Each roll in a washroom paper holder needs a hinged cover that shields it, brakes it lightly and gives an edge to tear against. Positions are in mm from the hinge axis, out from the wall and down.

- Hinge: a fixed 3 mm rod between pocket walls 128 apart. The 4 mm rounded corners between these walls and the pocket's top start 1.5 above the axis.
- Roll: 114 long, centre 27 out and about 65 down, 114 to 130 across when new. The cover follows it as it shrinks.
- Two 20 mm bosses, centred 27 out and 59.5 down, have end faces 120 apart. They must catch the cover when no roll is fitted. The posts behind them are 125 apart at the narrowest, at the foot, and about 127 where the cover comes between them.
- Lifting: by one finger, under 5 N. It stops on a rounded box edge about 10 from the axis, bears 22 N there at its lip, and falls back by itself.
- Surroundings: damp, wiped with ammonia cleaner, in plain view.

Yearly need: 40,000.

Weight does the work here, so no spring is needed. In 1.2 mm 304 stainless the cover weighs about 150 g: enough to lie on the paper and fall back, yet only about 0.8 N to lift at the lip. A progressive die notches, curls and forms it, and it is then polished.

The top edge curls 290 degrees round the rod with 0.2 mm play a side. The curl is 126.5 mm wide, so its ears locate the cover between the pocket walls with 0.75 mm at each end, less at the curl's crown, where the pocket's rounded corners leave about 0.5 mm. The rest is 124 mm wide. That passes between the posts but lands on both bosses.

A 23 mm flat leads to an arc of 62 mm inside radius, between the 57 and 65 mm radii of new rolls. A straight 5 mm lip with 2 mm corners ends it, for tearing. At the stop, 22 N x 97 mm over 30 mm³ gives about 71 MPa, before local peaks at the contact.

The part in OpenSCAD (millimetres):

```openscad
// Hood. The hinge's axis is x; the hood reaches toward -y.

$fn = 96;

HOOD_SHEET = 1.2;
HOOD_WIDTH = 124;
HOOD_FLAT = 23;
HOOD_R = 62;  // inside
HOOD_ARC = 82;
HOOD_LIP = 5;  // the straight edge that tears the paper
HOOD_CORNER_R = 2;
CURL_R = 1.7;  // inside, a running fit on the rod
CURL_ARC = 290;
CURL_WIDTH = 126.5;  // the curl's ears keep the hood between the pocket's sides
EAR = 4;
EAR_R = 0.6;
eps = 0.1;

function polar(center, radius, angle) =
    center + radius * [cos(angle), sin(angle)];

// $fn segments per arc, whatever its sweep
function arc_points(center, radius, start, end) =
    [for (i = [0:$fn]) polar(center, radius, start + (end - start) * i / $fn)];

curl = CURL_R + HOOD_SHEET / 2;
arc = HOOD_R + HOOD_SHEET / 2;
curl_out = CURL_R + HOOD_SHEET;
hood_out = HOOD_R + HOOD_SHEET;
pin = [0, 0];
crown = [-HOOD_FLAT, -curl - arc];
curl_end = -90 + CURL_ARC;
crown_end = 90 + HOOD_ARC;
lip_out = polar(polar(crown, hood_out, crown_end), HOOD_LIP, 180 + HOOD_ARC);
lip_in = polar(polar(crown, HOOD_R, crown_end), HOOD_LIP, 180 + HOOD_ARC);

module hood() {
    rotate([90, 0, 90])
        linear_extrude(2 * CURL_WIDTH, center = true)
            polygon(concat(
                arc_points(pin, curl_out, -90, curl_end),
                arc_points(pin, CURL_R, curl_end, -90),
                arc_points(crown, hood_out, 90, crown_end),
                [lip_out, lip_in],
                arc_points(crown, HOOD_R, crown_end, 90)
            ));
}

module plan() {
    linear_extrude(4 * HOOD_R, center = true)
        offset(r = -EAR_R) offset(delta = EAR_R)  // inner corners
            offset(r = EAR_R) offset(delta = -EAR_R) {  // outer corners
                square([HOOD_WIDTH, 4 * HOOD_R], center = true);
                square([CURL_WIDTH, 2 * EAR], center = true);
            }
}

// What the rounding takes off the lip's two corners, square to the sheet
module lip_corners() {
    lip_mid = (lip_out + lip_in) / 2;
    translate([0, lip_mid[0], lip_mid[1]])
        rotate([180 + HOOD_ARC, 0, 0])
            linear_extrude(2 * HOOD_SHEET, center = true)
                for (side = [0, 1])
                    mirror([side, 0])
                        translate([HOOD_WIDTH / 2 - HOOD_CORNER_R, -HOOD_CORNER_R])
                            difference() {
                                square(HOOD_CORNER_R + eps);
                                circle(HOOD_CORNER_R);
                            }
}

difference() {
    intersection() {
        hood();
        plan();
    }
    lip_corners();
}
```
